This is the low upright panel along the right edge of a robot's deck. It hides a lamp cable and carries an amber marker lamp that faces outward. Needed: 40 a year.

Datum: the front mounting post's axis at deck level; x rearward, y outward, z up. A platform lies on the posts, its top at z 30. It is full width from x -30 to 236; behind that its edge lies at y -23. The panel fastens on the platform with M8 screws at x 0 and 200, y 0.

The lamp sits at x 322, z 47, against an outer face at y -18. It needs a 14 mm cable hole and M4 screws at ±52, ±11. Behind the platform's step the cable should be hidden down to the deck, without scraping it.

Keep the top at or below z 100. A hand may lean on the top edge above the posts with 300 N.

The panel needs a foot for two screws and a face for one lamp, so a single fold makes it. I use 3 mm S235, laser cut, folded once and painted.

The foot turns outward over the platform, where a driver reaches the screws from above. It has two 9 mm holes for M8. It is 266 mm long and ends at the platform's step. Behind that the face runs on without a foot and drops past the platform's edge to 2 mm above the deck, so it covers the cable and doesn't rub the paint. It passes the platform with 2 mm between them.

The top edge is at z 93. A 300 N push there, 63 mm above the platform, bends the fold with 19 N m; over 266 mm of 3 mm sheet that is 47 MPa.

The lamp gets a 14 mm hole and four of 4.5 mm. Both top corners are rounded to 8 mm. Hands and hoses pass the rear one, and a square front one would stand bare only 30 mm from where a hand leans above the front post.

The model, in CadQuery:

```python
"""Right fascia, drawn from the robot's origin: the front post's axis at deck level is at x -440, y 448, z 635."""

import math
import cadquery as cq

DECK_Z = 635
STUD_H = 25
STUD_Y = 448
FASCIA_STUDS = [(x, STUD_Y) for x in (-440, -240)]
PLATFORM_Z, PLATFORM_T = DECK_Z + STUD_H, 5
PLATFORM_TOP = PLATFORM_Z + PLATFORM_T
FASCIA_TOP = 728
FASCIA_T = 3
MARKER_Z = 682
SIDE_MARKER_X = -118
MARKER_HOLE = 14
MARKER_SCREWS = [(a * 52, b * 11) for a in (-1, 1) for b in (-1, 1)]
SIDE_FASCIA_Y, SIDE_FASCIA_X = 430, (-470, -200, -15)


def make_right_fascia():
    (x0, step, x1), t, low = SIDE_FASCIA_X, FASCIA_T, PLATFORM_TOP + 2 * FASCIA_T
    inside = SIDE_FASCIA_Y - t
    face = (
        cq.Workplane("XZ", origin=(0, SIDE_FASCIA_Y, 0))
        .polyline([(x0, low), (step - 4, low), (step - 4, low + 4), (step, low + 4), (step, DECK_Z + 2), (x1, DECK_Z + 2), (x1, FASCIA_TOP), (x0, FASCIA_TOP)])
        .close()
        .extrude(t)
        .edges("|Y").edges(">Z").fillet(8)
        .edges("|Y").edges("<Z").fillet(4)
        .copyWorkplane(cq.Workplane("XZ", origin=(SIDE_MARKER_X, inside, MARKER_Z)))
        .pushPoints(MARKER_SCREWS).hole(4.5)
        .pushPoints([(0, 0)]).hole(MARKER_HOLE)
    )

    # The bend's axis is at y bend_y, z low; its radii are t and 2 * t.
    bend_y, c = inside + 2 * t, math.sqrt(0.5)
    flange = (
        cq.Workplane("YZ", origin=(x0, 0, 0))
        .moveTo(inside, low)
        .threePointArc((bend_y - 2 * t * c, low - 2 * t * c), (bend_y, PLATFORM_TOP))
        .lineTo(bend_y + 32, PLATFORM_TOP)
        .lineTo(bend_y + 32, PLATFORM_TOP + t)
        .lineTo(bend_y, PLATFORM_TOP + t)
        .threePointArc((bend_y - t * c, low - t * c), (SIDE_FASCIA_Y, low))
        .close()
        .extrude(step - 4 - x0)
        .copyWorkplane(cq.Workplane("XY", origin=(0, 0, PLATFORM_TOP + t)))
        .pushPoints(FASCIA_STUDS).hole(9)
    )
    return face.union(flange)


result = make_right_fascia()
```
